Over each of a quadrotor's two rails runs a line that keeps the roof of a light net above the propellers.

Datum: the middle of the rail's axis, y along the rail, z up.

- Rail: 10 mm diameter, ends at y = ±500 mm. It may not be drilled.
- Foam blocks on the rail, outer faces at y = ±460 mm, tops at z = 130 mm. The line passes up these faces and over the tops.
- Post at y = 0: 5 mm thick, with a notch 1.6 mm wide along y, its floor at z = 202 mm.
- The blades reach z = 51 mm. The line must keep its shape with the net slack.
- Load: half of a 25 g net at 6 g, under 1 N, and a hand's pull when the net is laced.
- Outdoors, at dusk, with dew.
- Two a year. Each must come off and go back on by hand.

Cord would sag whenever the net went slack, so I bend the line from 1 mm mild steel wire. It fits the 1.6 mm notch and weighs about 8 g. The net pulls across the wire. At 6 g, net and wire put 0.54 N on each 466 mm half, which sags 2.5 mm at a tension of 0.54 N x 466 mm / (8 x 2.5 mm) = 12.6 N. That is 16 MPa, and bending at the post adds about 79 MPa: 95 MPa in all, where mild steel yields at 235 MPa.

It does not stand a hand's pull: a few newtons from one finger leave a bend in it. 10 N at the middle of a half draw it to 127 N, or 162 MPa, and bend it with 45 N mm, or 458 MPa: 620 MPa in all, and about 930 MPa if the foam lets the wire in by 5 mm. So the wire must be changed to 1 mm spring steel, which yields above 1200 MPa, bent to the same shape. Until then, pull on the meshes and not on the wire when lacing, and straighten any bend by hand. Blackening, kept oiled, slows rust.

Each end is an eye of two turns, 10 mm inside, that slips over the rail's tip and lies against the foam block. Two turns grip the rail without a hole or a clamp, and tape wound on the tip keeps them from slipping off.

From the eye the wire rises along the block's outer face, turns over its top edge with a 2.5 mm bend, and runs straight up to the post at 9°. There it passes through the notch in a wide 20 mm bend, which rests on the notch's floor and does not kink. At the outer edge of the propellers the wire is still over 140 mm above the rail, far above the blades.

CAD program (CadQuery, mm):

```python
"""Net wire. An eye round each rail tip, up the end block, and over the post; the rail lies along y."""

from math import asin, atan2, cos, degrees, radians, sin, tan
import cadquery as cq

RAIL_D = 10
BLOCK_T = 40
END_H = 160
END_HOLE_Z = 30
END_Y = 440
POST_RISE = 205
NOTCH_DEPTH = 3
WIRE_D, WIRE_BEND, WIRE_CROWN = 1, 2.5, 20
EYE_TURNS, EYE_PITCH = 2, 1.1  # two turns on the rail hold as much as the wire itself
EYE_R, EYE_L = (RAIL_D + WIRE_D) / 2, EYE_TURNS * EYE_PITCH
WIRE_Y = END_Y + BLOCK_T / 2 + WIRE_D / 2
WIRE_KNEE = END_H - END_HOLE_Z + WIRE_D / 2
WIRE_TOP = POST_RISE - NOTCH_DEPTH + 1.1


def polar(r, angle, x=0, y=0):
    return (x + r * cos(radians(angle)), y + r * sin(radians(angle)))


NECK_ANGLE = degrees(asin(WIRE_BEND / (EYE_R + WIRE_BEND)))
NECK_Z = (EYE_R + WIRE_BEND) * cos(radians(NECK_ANGLE))
WIRE_SLOPE = degrees(atan2(WIRE_TOP - WIRE_KNEE, WIRE_Y))

knee, crown = WIRE_BEND * tan(radians(90 - WIRE_SLOPE) / 2), WIRE_CROWN * tan(radians(WIRE_SLOPE))
x, z = polar(EYE_R, 90 - NECK_ANGLE)
coil = cq.Wire.makeHelix(EYE_PITCH, EYE_L, EYE_R)

run = []
for s in (-1, 1):
    eye = cq.Plane(origin=(0, s * WIRE_Y, 0), xDir=(s * x, 0, z), normal=(0, s, 0))
    neck, top = cq.Vector(0, s * WIRE_Y, NECK_Z), cq.Vector(0, s * WIRE_Y, WIRE_KNEE - knee)
    low_y, low_z = polar(knee, 180 - WIRE_SLOPE, WIRE_Y, WIRE_KNEE)
    high_y, high_z = polar(crown, -WIRE_SLOPE, 0, WIRE_TOP)
    low, high = cq.Vector(0, s * low_y, low_z), cq.Vector(0, s * high_y, high_z)
    run += coil.moved(eye.location).Edges()
    run += [
        cq.Edge.makeTangentArc(neck, cq.Vector(0, 0, -1), cq.Vector(s * x, s * WIRE_Y, z)),
        cq.Edge.makeLine(neck, top),
        cq.Edge.makeTangentArc(top, cq.Vector(0, 0, 1), low),
        cq.Edge.makeLine(low, high),
    ]
run.append(cq.Edge.makeTangentArc(high, high - low, cq.Vector(0, -high.y, high.z)))
path = cq.Wire.assembleEdges(run)

result = (
    cq.Workplane(cq.Plane(origin=path.positionAt(0), normal=path.tangentAt(0)))
    .circle(WIRE_D / 2)
    .sweep(path, transition="transformed")
)
```
